- Ten of these sit on the back of an aluminium vacuum gate and keep its metal off the valve body when pressure pushes it that way.
- Seat in the gate: a blind hole, 4 mm in diameter and 3.5 mm deep, then 3.8 mm to a depth of 4.5.
- The body's wall is 1 mm from the gate's back. The gate must run with 0.3 mm free.
- The gate slides 53 mm along the wall and crosses the edges of a slit. Shut, six of the buttons have a slit edge 2.5 mm above their axis, and only what lies above it is backed by wall. The other four have their wall 0.25 mm further back, except from 3 mm above their axis upward.
- Room above the axis: 6.5 mm.
- Load: about 175 N each.
- 1e-9 mbar, 120 °C bake, no grease, no trapped gas.
- 4,000 a year.

PEEK suits this place: it is clean in vacuum, stands the bake and does not scrape aluminium as a metal pad would. At 4,000 a year the buttons are turned from bar.

The head is 0.7 mm thick, which leaves the required 0.3 mm to the wall. Its diameter of 9 mm is set by the six buttons at the slit's edge. Of their 8 mm flat, only a segment of about 6.5 mm² finds wall behind it, so 175 N gives roughly 27 MPa; the other four first touch on 3.6 mm², at about 50 MPa. PEEK carries both. A head 1 mm smaller would halve the first area.

A bevel 0.4 mm high round the face leads the button past the slit's edges. The shank is 4.06 mm for a press fit in the 4 mm hole, with a tapered end to start it. A 1 mm hole right through lets gas out of the blind seat.

The model, in FreeCAD:

```python
"""Gate button."""

import FreeCAD as App
import Part
from FreeCAD import Vector

BUTTON_D, BUTTON_T, BUTTON_SEAT, BUTTON_L, BUTTON_VENT = 9, 0.7, 4, 3.5, 1  # keep the gate's metal off the body
BUTTON_FLAT, BUTTON_LEAD = 8, 0.4  # the bevel leads them past the slit's edges
BUTTON = [(BUTTON_SEAT - 0.4, -BUTTON_L), (BUTTON_SEAT + 0.06, 0.5 - BUTTON_L), (BUTTON_SEAT + 0.06, 0), (BUTTON_D, 0)]
BUTTON_FACE = [(BUTTON_FLAT, BUTTON_T), (BUTTON_D, BUTTON_T - BUTTON_LEAD)]
profile = [(BUTTON_VENT, -BUTTON_L), *BUTTON, *BUTTON_FACE[::-1], (BUTTON_VENT, BUTTON_T)]

points = [Vector(d / 2, 0, z) for d, z in profile]
face = Part.Face(Part.makePolygon(points + points[:1]))
piece = face.revolve(Vector(0, 0, 0), Vector(0, 0, 1), 360)

result = piece
Part.show(result)
```
